- Shows the fuse behind a switch cover, and lets a tester's probes reach its two live grip lugs when slid down 13 mm. Shut, it must cover them.
- Datum: cover's outer face, and the fuse's middle height y = 0.
- Cover: face 2.5 mm thick; opening 42 mm wide, from y = 59.5 down through the lower edge at y = -90.5.
- Grip lugs: centred at y = ±32.5, on the window's centreline.
- Behind the face: seat blocks with upper edges at y = -14.5, near both sides. A keeper rib 14 mm right of centre has its upper end at y = -74, with a pocket at y = -83 to -87.2. Both start 2.5 mm behind the outer face.
- Sealing: a post behind the face has a 3.6 mm hole for a seal wire, 6.3 mm left of centre at y = -76. The shut pane must be sealable to it.
- Fitted from the front without tools, and moved by a finger.
- Indoors, up to +55 °C, beside live parts.
- 36,000 a year.

Clear, flame-retardant and springy together point to PC V0, injection moulded in a polished tool.

The pane is 41.4 x 146.5 mm and 2.2 mm thick. Its probe holes are 2.3 mm wide with conical mouths, at y = 45.5 and -19.5. Sliding 13 mm brings both over the lugs; shut, solid pane covers them. A third hole, also 2.3 mm wide, then lies over the cover's sealing hole.

Four barbed runners spring inwards as the pane is pushed in, then slide behind the cover's face. Each is 1.7 mm thick, about 15.5 mm long and bends 0.6 mm: 1.5 x 1.7 x 0.6 / 15.5² = 0.6% strain.

A slit frees a tongue with a nub that overlaps the keeper rib by 1.1 mm. It holds the pane shut and drops into the pocket when the pane is down. Its strain is 1.5 x 2.2 x 1.1 / 19.9² = 0.9%. A rib at the right edge ends the travel on a seat block. A 1.5 mm lip at the lower edge gives the finger a hold.

The part in FreeCAD (millimetres):

```python
"""Window, seen from the front: x to the right from its centreline, y up from the fuse's middle, z forward.
The cover's outer face is at z = 45."""

import math
import FreeCAD as App
import Part
from FreeCAD import Vector

WALL = 2.5
PLAY = 0.3
DRAFT = 0.55
FACE = 45
KINK = 59.5
UNDER = FACE - WALL
PANE_X, PANE_LOW, PANE_BACK, PANE_TRAVEL = 21, -87, UNDER + PLAY, 13
RUNNERS, RUNNER_L = ((52.5, 37), (-69, -52.5)), 5  # barb and root of each sprung runner
TAB_X, TAB_ROOT, TAB_TIP, NUB, SEAL = (11, 18), -52.5, -74, 1.1, (-6.3, -76)
LUG_IN = 31
LUG_T = 3
SEAT_TOP = -14.5


def rect(x0, x1, y0, y1):
    return [(x0, y0), (x1, y0), (x1, y1), (x0, y1)]


def both(side):
    """The whole of a symmetric outline, from its right side."""
    return [(-x, y) for x, y in reversed(side)] + list(side)


def wire(points):
    return Part.makePolygon(points + points[:1])


def wall(outline, root, tip):
    """A straight wall or pocket from z = root to z = tip."""
    face = Part.Face(wire([Vector(x, y, root) for x, y in outline]))
    return face.extrude(Vector(0, 0, tip - root))


def across(outline, x0, x1):
    """A side view (y, z), extruded from x0 to x1."""
    face = Part.Face(wire([Vector(x0, y, z) for y, z in outline]))
    return face.extrude(Vector(x1 - x0, 0, 0))


def mirrored(shape):
    return shape.mirror(Vector(0, 0, 0), Vector(1, 0, 0))


edge = PANE_X - PLAY
pane = wall(rect(-edge, edge, PANE_LOW, KINK), PANE_BACK, FACE)
added = []
cuts = []

for y, _ in RUNNERS:  # barbed runners behind the cover's face
    profile = [(edge - 1.1, PANE_BACK), (edge - 1.1, UNDER - 2.5), (edge, UNDER - 2.5), (edge + 0.9, UNDER - 0.8),
               (edge + 0.9, UNDER - 0.2), (edge, UNDER - 0.2), (edge, PANE_BACK)]
    face = Part.Face(wire([Vector(x, y - RUNNER_L / 2, z) for x, z in profile]))
    runner = face.extrude(Vector(0, RUNNER_L, 0))
    added += [runner, mirrored(runner)]

# finger lip
inset = 1.5 * math.tan(math.radians(DRAFT))
lip_root = rect(-edge, edge, PANE_LOW, PANE_LOW + 1.5)
lip_tip = rect(-edge + inset, edge - inset, PANE_LOW + inset, PANE_LOW + 1.5 - inset)
added.append(Part.makeLoft([wire([Vector(x, y, FACE) for x, y in lip_root]),
                            wire([Vector(x, y, FACE + 1.5) for x, y in lip_tip])], True, True))

added.append(wall(rect(edge - 3, edge, SEAT_TOP + PANE_TRAVEL, SEAT_TOP + PANE_TRAVEL + 2), PANE_BACK, UNDER - 2))  # stop

# grip ring and bar, press spot, arrow and seal guide
tab = sum(TAB_X) / 2
for x, y, d in ((0, -46, 12), (tab, -58.5, 6)):
    centre = Vector(x, y, FACE)
    ring = Part.makeCylinder(d / 2, 0.6, centre).cut(Part.makeCylinder(d * 0.36, 0.6, centre))
    ring.rotate(centre, Vector(0, 0, 1), 90)  # seam towards the bar
    added.append(ring)
bar = [(-8.5, -40), (0, -40), (8.5, -40), (8.5, -39), (-8.5, -39)]  # touches the grip ring at x = 0
arrow = [(0, -2.3), (2, 0), (1, 0), (1, 2), (-1, 2), (-1, 0), (-2, 0)]
guide = both([(2.4, 0), (2.4, 4), (1.2, 4), (1.2, 1.2)])
added.append(wall(bar, FACE, FACE + 0.6))
added.append(wall([(tab + x, -66 + y) for x, y in arrow], FACE, FACE + 0.6))
added.append(wall([(SEAL[0] + x, SEAL[1] + 2.5 + y) for x, y in guide], FACE, FACE + 0.6))

# slits that let the runners and the catch spring
for y, root in RUNNERS:
    way = 1 if y > root else -1
    tip = y + way * RUNNER_L / 2
    slit = wall([(edge - 2.7, root), (edge - 1.7, root), (edge - 1.7, tip), (edge, tip), (edge, tip + way),
                 (edge - 2.7, tip + way)], FACE, PANE_BACK)
    cuts += [slit, mirrored(slit)]
x0, x1 = TAB_X
cuts.append(wall([(x0 - 1, TAB_ROOT), (x0 - 1, TAB_TIP - 1), (x1 + 1, TAB_TIP - 1), (x1 + 1, TAB_ROOT),
                  (x1, TAB_ROOT), (x1, TAB_TIP), (x0, TAB_TIP), (x0, TAB_ROOT)], FACE, PANE_BACK))

added.append(across([(TAB_TIP, PANE_BACK), (TAB_TIP + 1.2, UNDER - NUB), (TAB_TIP + 2, UNDER - NUB),
                     (TAB_TIP + 3.3, PANE_BACK)], 12.5, 16))  # presses with about 6 N; on its steep ramp the pane gives way at about 12 N

probes = [(0, s * (LUG_IN + LUG_T / 2) + PANE_TRAVEL) for s in (1, -1)]
down = Vector(0, 0, -1)
for x, y in probes + [SEAL]:
    cuts.append(Part.makeCylinder(2.3 / 2, FACE - PANE_BACK, Vector(x, y, FACE), down))
for x, y in probes:
    cuts.append(Part.makeCone(3, 3 - 1.4 * math.tan(math.radians(50)), 1.4, Vector(x, y, FACE), down))

for tool in cuts:
    pane = pane.cut(tool)

result = pane.multiFuse(added).removeSplitter()
Part.show(result)
```
